Design the inner half of a curved rail's cover on an indoor robot. A metal rib inside takes the neck's loads; this part sees only hands.

Datum: the arch's centre, angles forward of upright, depth inward from the seam.
- Outer half: outline 38 either side of R354.8, round about the pivot at 3.7°, square at 93.6°. Its tongue is set in 1.35, 1.1 thick and 1.8 high.
- Rib: face at depth 20, R322 to R387, leaving at the foot. M3 threads at R331, 26°, 61° and 86°; at 42° a screw passes through to the outer half.
- Through the inner face: a 30 hub at the pivot, and 12 x 8 ties at R329.6 (32.9°, 50.9°) and R376.7 (79.5°), the 8 side along the 60° line.
- A fixed panel's edge lies at depth 26.5.
- 1,000 a year.

This is a long open tray, and at 1,000 a year injection-moulded ABS suits it. It parts at the rim and is drawn straight off, with 1° of draft and 2.5 walls. At 26 deep it stays 0.5 clear of the panel.

Four wells reach from the inner face to the rib, each with a 3 mm floor under the screw head. The holes at 26° and 42° are round. Those at 61° and 86° are slots drawn out by 1.8 toward the first, because a scatter of 0.2 % in shrinkage over 331 mm is already 0.7 mm.

At the seam a rebate 2 deep leaves an outer lip of 1.15. It covers the other half's tongue with 0.2 of play, so the joint shows no light.

The hub gets a 31.5 hole, and the ties at 32.9° and 50.9° get openings of 13 x 9. The foot is open for the rib.

The opening at 79.5° is 14 x 9, the 14 along the tie's 12 side. It lies 321 from the round hole at 26°, where the same scatter is 0.6 mm. An opening of 13 would leave the tie only 0.5 a side; 14 leaves it 1.

CAD program (FreeCAD, mm):

```python
"""Right rail shell. The origin is the arch's centre, y runs out along the 60° line and z inward from the seam."""

import math
import FreeCAD as App
import Part
from FreeCAD import Vector

WALL = 2.5
DRAFT = 1
LAP, LAP_W = 2, 1.2  # lap joint between two half shells
WELL_D, WELL_WALL, WELL_FLOOR, SLOT_PLAY = 6.6, 1.6, 3, 1.8  # a screw's well in a moulding
CLEAR_3 = 3.4
ARCH_CENTRE, ARCH_MID = (136, 130), 60  # places on the arch: radius, degrees forward of upright
FOLD = (113, 484)  # y and z of the fold axis
RAIL_R = math.dist(ARCH_CENTRE, FOLD)
RAIL_HEAD = math.degrees(math.atan2(ARCH_CENTRE[0] - FOLD[0], FOLD[1] - ARCH_CENTRE[1]))
RAIL_FOOT, RAIL_HALF = 93.6, 38
RAIL_IN_X = 86
RAIL_SEAM_X = 112
RIB_X, RIB_HALF = 92, 32.5
CAP_MID_SCREW, SHELL_SCREWS = (331, 42), [(331, 26), (331, 61), (331, 86)]  # behind the fixed panel
TIES = [(150, 293.5), (52, 325.5), (-126, 355)]
TIE_W = 12
TIE_T = 8
HUB_D = 30
UP = Vector(0, 0, 1)


def polar(r, angle, about=Vector(0, 0, 0)):
    a = math.radians(angle)
    return about + Vector(r * math.cos(a), r * math.sin(a), 0)


def heading(a, b):
    return math.degrees(math.atan2(b.y - a.y, b.x - a.x))


def arch(r, angle):
    return polar(r, 90 + angle - ARCH_MID)


FOLD_ON_ARCH = arch(RAIL_R, RAIL_HEAD)


def rectangle(w, h, z=0):
    x, y = w / 2, h / 2
    return Part.makePolygon([Vector(-x, -y, z), Vector(x, -y, z), Vector(x, y, z), Vector(-x, y, z), Vector(-x, -y, z)])


def prism(w, h, at, angle, z0, z1, draft=DRAFT):
    """A drafted block that narrows from z0 to z1."""
    inset = (z1 - z0) * math.tan(math.radians(draft))
    block = Part.makeLoft([rectangle(w, h), rectangle(w - 2 * inset, h - 2 * inset, z1 - z0)], True, True)
    block.Placement = App.Placement(at + UP * z0, App.Rotation(UP, angle))
    return block


def pegs(points, d, z0, z1, draft=DRAFT):
    """Drafted bosses or bores, d across at z0 and wider toward z1."""
    wide = d + 2 * (z1 - z0) * math.tan(math.radians(draft))
    return [Part.makeCone(d / 2, wide / 2, z1 - z0, p + UP * z0) for p in points]


def bores(points, d, z0, z1):
    return [Part.makeCylinder(d / 2, z1 - z0, p + UP * z0) for p in points]


def slots(points, d, toward, z0, z1):
    """Holes drawn out toward a point, for the scatter of a large moulding's shrinkage."""
    a, r = SLOT_PLAY / 2, d / 2
    holes = []
    for at in points:
        outline = Part.Wire([
            Part.LineSegment(Vector(-a, -r, 0), Vector(a, -r, 0)).toShape(),
            Part.Arc(Vector(a, -r, 0), Vector(a + r, 0, 0), Vector(a, r, 0)).toShape(),
            Part.LineSegment(Vector(a, r, 0), Vector(-a, r, 0)).toShape(),
            Part.Arc(Vector(-a, r, 0), Vector(-a - r, 0, 0), Vector(-a, -r, 0)).toShape(),
        ])
        hole = Part.Face(outline).extrude(UP * (z1 - z0))
        hole.Placement = App.Placement(at + UP * z0, App.Rotation(UP, heading(at, toward)))
        holes.append(hole)
    return holes


def arch_band(half, end):
    """A band along the arch, round about the fold axis and square at its other end."""
    outer, inner, middle = RAIL_R + half, RAIL_R - half, (RAIL_HEAD + end) / 2
    return Part.Wire([
        Part.Arc(arch(outer, RAIL_HEAD), arch(outer, middle), arch(outer, end)).toShape(),
        Part.LineSegment(arch(outer, end), arch(inner, end)).toShape(),
        Part.Arc(arch(inner, end), arch(inner, middle), arch(inner, RAIL_HEAD)).toShape(),
        Part.Arc(arch(inner, RAIL_HEAD), polar(half, RAIL_HEAD - ARCH_MID, FOLD_ON_ARCH), arch(outer, RAIL_HEAD)).toShape(),
    ])


def rail_outline(inset=0):
    return arch_band(RAIL_HALF - inset, RAIL_FOOT - math.degrees(inset / RAIL_R))


def rail_body(inset, deep, edge):
    """One drafted half of a rail, or the room in it."""
    far = rail_outline(inset + deep * math.tan(math.radians(DRAFT))).translated(UP * deep)
    body = Part.makeLoft([rail_outline(inset), far], True, True)
    far_edges = [e for e in body.Edges if all(abs(v.Z - deep) < 1e-4 for v in e.Vertexes)]
    return body.makeFillet(edge, far_edges)


def lap_ring(outer, inner, z0, z1):
    ring = Part.Face(rail_outline(outer)).extrude(UP * (z1 - z0))
    ring = ring.cut(Part.Face(rail_outline(inner)).extrude(UP * (z1 - z0)))
    return ring.translated(UP * z0)


SHELL_DEEP, SHELL_FOOT = RAIL_SEAM_X - RAIL_IN_X, RAIL_SEAM_X - RIB_X
SHELL_WELLS = [arch(*p) for p in SHELL_SCREWS + [CAP_MID_SCREW]]
SHELL_NEAR, SHELL_FAR = SHELL_WELLS[::3], SHELL_WELLS[1:3]


def well_bosses(points, foot, top, d=WELL_D):
    return pegs(points, d + 2 * WELL_WALL, foot, top)


def well_bores(points, foot, top, d=WELL_D):
    return pegs(points, d, foot + WELL_FLOOR, top + 1)


def shell_wells():
    return well_bores(SHELL_NEAR, SHELL_FOOT, SHELL_DEEP) + well_bores(SHELL_FAR, SHELL_FOOT, SHELL_DEEP, WELL_D + SLOT_PLAY)


def rail_shell_skin():
    return rail_body(0, SHELL_DEEP, 3)


def rail_foot_notch():  # the rib leaves at the foot
    return prism(12, 2 * RIB_HALF + 4.6, arch(RAIL_R, RAIL_FOOT), RAIL_FOOT - ARCH_MID, -1, SHELL_FOOT + 0.6, draft=3)


def tie_hole(at, w, h, z0, deep):
    return Part.makeBox(w, h, deep, Vector(at[0] - w / 2, at[1] - h / 2, z0))


def make_right_rail_shell():
    roof = SHELL_DEEP - WALL
    shell = rail_shell_skin()
    shell = shell.cut(rail_body(WALL, roof, 1))
    shell = shell.cut(lap_ring(WALL - LAP_W - 0.15, WALL + 1, 0, LAP))
    bosses = well_bosses(SHELL_NEAR, SHELL_FOOT, roof + 1) + well_bosses(SHELL_FAR, SHELL_FOOT, roof + 1, WELL_D + SLOT_PLAY)
    shell = shell.fuse(bosses).removeSplitter()
    shell = shell.cut(shell_wells())
    shell = shell.cut(bores(SHELL_NEAR, CLEAR_3, SHELL_FOOT, SHELL_FOOT + WELL_FLOOR))
    shell = shell.cut(slots(SHELL_FAR, CLEAR_3, SHELL_NEAR[0], SHELL_FOOT, SHELL_FOOT + WELL_FLOOR))
    z0, deep = roof - 0.1, WALL + 0.2
    openings = [Part.makeCylinder(HUB_D / 2 + 0.75, deep, FOLD_ON_ARCH + UP * z0)]
    openings += [tie_hole(at, TIE_W + 1, TIE_T + 1, z0, deep) for at in TIES[:2]]
    # longer, for the scatter of shrinkage so far from the first screw
    openings.append(tie_hole(TIES[2], TIE_W + 2, TIE_T + 1, z0, deep))
    shell = shell.cut(openings)
    return shell.cut(rail_foot_notch())


result = make_right_rail_shell()
Part.show(result)
```
